Two 10 mm² mains wires enter a telecom supply through this part on its rear panel, which insulates both poles, houses their spring clamps and holds when a wire is pulled with 90 N. From the midpoint between two 2.7 mm panel holes at z ±15.3 (y forward from the outer face, opening 13 x 25.3 mm centred on x -0.15), each pole, one above and one below, has a copper bar 9.6 mm wide, centred on x -0.1, at z ±1.5 to ±3 that ends at y 17 and carries a cage up to z ±20.2, a spring 8.8 mm wide looped at 3.6 mm radius about y -11.7, z ±15.1, and a pusher that moves 5.5 mm forward, its head 8.8 x 6.4 mm, centred on z ±13.9, with two skids below it that ride on the bar. Spring and pusher are centred on x -0.3. All of this is put in from the +x side, the height may not pass 44 mm, the air reaches 45 °C, and 2,000 are needed a year.

Both poles share one moulding in flame-retardant PA6, which insulates, guides and locates at once. Its two chambers are open toward +x, so springs, bars and pushers go in from one side and a flat lid, welded into a seat, closes both.

In each chamber a 4 mm post locates the spring's loop. A cradle of 3.8 mm radius lies 0.2 mm behind the loop and backs it when the wire is pulled. A funnel narrows from 11.2 x 8.8 to 7 x 6.6 mm and leads the wire in.

A spigot fits the panel's opening. From it a barrier runs between the bars to y 20, 3 mm past their ends, and keeps the two poles apart.

Two 2.2 mm tapping screws hold the housing. A pulled wire lies near z 5, so the nearer screw takes two thirds of the 90 N: 60 N / (pi x 2.2 x 3.7 mm²) = 2.3 MPa.

The model, in CadQuery:

```python
"""Inlet housing. Two spring-clamp poles back to back, filled from the +x side."""

import cadquery as cq
from math import copysign, cos, radians, tan

EAST = (1, 0, 0)
WEST = (-1, 0, 0)
DRAFT = 0.5
ROOT_R = 0.5
CORE_CORNER_R = 0.6
LEAN = tan(radians(DRAFT))
INLET_W = 15
INLET_L = 24
INLET_H = 43.5
INLET_WAIST, INLET_SWELL, INLET_WAIST_Z = 1.3, 0.6, (8.5, 10)
INLET_RECESS_X, INLET_RECESS_Y, INLET_RECESS_Z = -6.5, (-21.5, -1.5), (0.6, 20.4)
INLET_MOUTH, INLET_MOUTH_AT = (11.2, 8.8, 3.8), (-1.6, 5.2)
INLET_THROAT, INLET_THROAT_Z = (7, 6.6, 3), 6.25  # passes the insulation of a 10 mm2 wire
POLE_X = -0.3
POLE_ROOM_X = (-5, 4.8)
INLET_ROOM_R = 0.4
INLET_FRAME_Y, INLET_FRONT_Y, PUSHER_Z, PUSHER_STROKE = -21.3, -21, (10.7, 17.1), 5.5
INLET_ROOM = [(INLET_FRONT_Y, 1.5), (3.5, 1.5), (3.5, 10.4), (0.3, 10.4), (-2, 12.8), (-2, 13.4), (-7.6, 13.4), (-7.6, 17.2),
              (-2, 17.2), (-2, 20.3), (INLET_FRONT_Y, 20.3)]
SPIGOT_X, SPIGOT_L, SPIGOT_H, BARRIER_W, BARRIER_L = (-6.5, 6.2), 5, 25, 12, 20
INLET_RIM = 0.9
INLET_SCREW_Z = 15.3
INLET_CORE_HOLE = (-3.8, 2.2, 4)  # y, across, deep
INLET_CORING, INLET_PILOT_L = ((-22.2, -16.2), (18.7, 20.2)), 6.2  # y and z
INLET_BAR_X = (-4.6, 5)
INLET_BAR_T = 1.5
INLET_BAR_Z = (INLET_ROOM[0][1], INLET_ROOM[0][1] + INLET_BAR_T)
CAGE_ROOF = 18.7
FENCE_X = INLET_BAR_X[1] - INLET_BAR_T
TAPPING_PILOT = {2.2: 1.75, 2.9: 2.3}
CLAMP_R = 3.6
CLAMP_AT = (-11.7, CAGE_ROOF - CLAMP_R)
CLAMP_POST_D, CLAMP_POST_BORE, CRADLE_END, CRADLE_PLAY = 4, 1.6, -12.2, 0.2
PUSHER_SHOULDER_Y = -12
SLOT_PLAY = 0.3


def span(middle, size):
    return middle - size / 2, middle + size / 2


def facing(y):
    """A workplane at y with x across and z up; it extrudes toward the rear."""
    return cq.Workplane("XZ", origin=(0, y, 0))


def beside(x):
    """A workplane at x with y across and z up; it extrudes toward +x."""
    return cq.Workplane("YZ", origin=(x, 0, 0))


def block(xs, ys, zs):
    sizes = [b - a for a, b in (xs, ys, zs)]
    return cq.Workplane("XY").box(*sizes, centered=False).translate((xs[0], ys[0], zs[0]))


def oblong(xs, ys):
    return [(xs[0], ys[0]), (xs[1], ys[0]), (xs[1], ys[1]), (xs[0], ys[1])]


def drafted(plane, xs, ys, length):
    """A moulded prism that narrows away from its workplane."""
    return (
        plane.center(sum(xs) / 2, sum(ys) / 2)
        .rect(xs[1] - xs[0], ys[1] - ys[0])
        .extrude(length, taper=DRAFT)
    )


def hollow(plane, points, depth, r=0, rounded=()):
    """A moulded hollow: the points, counterclockwise, outline its floor, and it widens toward its mouth.

    The rounded points get the radius r at the floor.
    """
    spread = depth * LEAN
    mouth = plane.workplane(offset=depth)
    corners = [cq.Vector(*point) for point in points]
    for i, point in enumerate(points):
        before = (corners[i] - corners[i - 1]).normalized()
        after = (corners[(i + 1) % len(corners)] - corners[i]).normalized()
        turn = before.cross(after).z
        corner = corners[i] + (before - after) * (spread / turn)
        draw = mouth.lineTo if i else mouth.moveTo
        if point in rounded:
            bend = r + copysign(spread, turn)
            angle = before.getAngle(after) / 2
            start = corner - before * (bend * tan(angle))
            middle = corner + (after - before).normalized() * (bend / cos(angle) - bend)
            end = corner + after * (bend * tan(angle))
            mouth = draw(start.x, start.y).threePointArc((middle.x, middle.y), (end.x, end.y))
        else:
            mouth = draw(corner.x, corner.y)
    return mouth.close().extrude(-depth, taper=DRAFT)


def drafted_rod(at, way, d, length):
    """A moulded post or hole, d across where it starts."""
    return cq.Solid.makeCone(d / 2, d / 2 - length * LEAN, length, cq.Vector(*at), cq.Vector(*way))


def rounded_rect(width, height, r):
    return cq.Sketch().rect(width, height).vertices().fillet(r)


half, top, (low, high), (floor, lid) = INLET_W / 2, INLET_H / 2, INLET_WAIST_Z, POLE_ROOM_X
way = span(sum(PUSHER_Z) / 2, PUSHER_Z[1] - PUSHER_Z[0] + SLOT_PLAY)
depth = lid - floor

# guides the pusher, and backs the spring's loop when the wire is pulled
cradle_r = CLAMP_R + CRADLE_PLAY
cradle = drafted(beside(floor), (-INLET_L, CRADLE_END), (way[1], top), depth).cut(
    cq.Solid.makeCone(cradle_r, cradle_r + depth * LEAN, depth, cq.Vector(floor, *CLAMP_AT), cq.Vector(*EAST))
)
room = (
    hollow(beside(floor), INLET_ROOM, depth, INLET_ROOM_R, [corner for corner in INLET_ROOM if corner[1] > INLET_BAR_Z[1]])
    .cut(cradle)
    .cut(drafted_rod((floor, *CLAMP_AT), EAST, CLAMP_POST_D, depth))
)

housing = (
    facing(0)
    .polyline([(half - INLET_WAIST, 0), (half - INLET_WAIST, low), (half, high), (half, top),
               (-half, top - INLET_W * LEAN), (-half, high), (-half - INLET_SWELL, low), (-half - INLET_SWELL, 0)])
    .close()
    .extrude(INLET_L)
    .union(drafted(facing(0), SPIGOT_X, span(0, SPIGOT_H), -SPIGOT_L))
    .cut(block((-INLET_W, INLET_W), (-2 * INLET_L, INLET_L), (-INLET_H, 0)))
    .cut(block((-INLET_W, INLET_RECESS_X), INLET_RECESS_Y, INLET_RECESS_Z))
    .cut(drafted_rod((INLET_RECESS_X, INLET_CORE_HOLE[0], INLET_SCREW_Z), EAST, *INLET_CORE_HOLE[1:]))
)

# The pole's room with the post for the spring's loop, the ways for the bar and its cage, the lid's seat
coring = oblong(*INLET_CORING)
boss_back, boss_foot = INLET_ROOM[4]
housing = (
    housing.cut(room)
    .cut(hollow(beside(floor), coring, depth, CORE_CORNER_R, coring).faces("<X").edges().fillet(ROOT_R))
    .cut(drafted_rod((lid, *CLAMP_AT), WEST, CLAMP_POST_BORE, depth))
    .cut(block((POLE_X + FENCE_X - SLOT_PLAY, lid), (CLAMP_AT[0] + CLAMP_R, boss_back), (boss_foot, CAGE_ROOF)))
)
# A rib across from the wall that joins the bar to its cage keeps the strands under the spring, and stops the pusher
housing = housing.union(
    block((floor, POLE_X - FENCE_X), (PUSHER_SHOULDER_Y + PUSHER_STROKE, SPIGOT_L - INLET_RIM), (INLET_BAR_Z[1], SPIGOT_H / 2 - INLET_RIM))
)
housing = housing.cut(hollow(beside(floor), oblong((0, SPIGOT_L), INLET_BAR_Z), half - floor))

seat_back, seat_front = INLET_FRAME_Y - 2 + INLET_RIM, SPIGOT_L - INLET_RIM
seat_top, seat_step = top - INLET_RIM, SPIGOT_H / 2 - INLET_RIM
seat_corner = (-INLET_RIM, seat_step)
lid_seat = [(seat_back, -seat_step), (seat_front, -seat_step), (seat_front, seat_step), seat_corner,
            (-INLET_RIM, seat_top), (seat_back, seat_top)]
housing = housing.cut(hollow(beside(lid), lid_seat, half - lid, INLET_RIM, [seat_corner]))

# Wire funnel, pusher's way, pilot for the screw
funnel = (
    facing(-INLET_L)
    .placeSketch(
        rounded_rect(*INLET_MOUTH).moved(cq.Location(cq.Vector(*INLET_MOUTH_AT, 0))),
        rounded_rect(*INLET_THROAT).moved(cq.Location(cq.Vector(POLE_X, INLET_THROAT_Z, -INLET_L - INLET_FRONT_Y))),
    )
    .loft()
)
housing = (
    housing.cut(funnel)
    .cut(hollow(facing(INLET_FRONT_Y), oblong(POLE_ROOM_X, way), INLET_L + INLET_FRONT_Y))
    .cut(facing(0).center(0, INLET_SCREW_Z).circle(TAPPING_PILOT[2.2] / 2).extrude(INLET_PILOT_L))
)

housing = housing.union(housing.mirror("XY"))
barrier = drafted(facing(SPIGOT_L), span(POLE_X, BARRIER_W), span(0, 2 * INLET_BAR_Z[0] - SLOT_PLAY), SPIGOT_L - BARRIER_L)
result = housing.union(barrier)
```
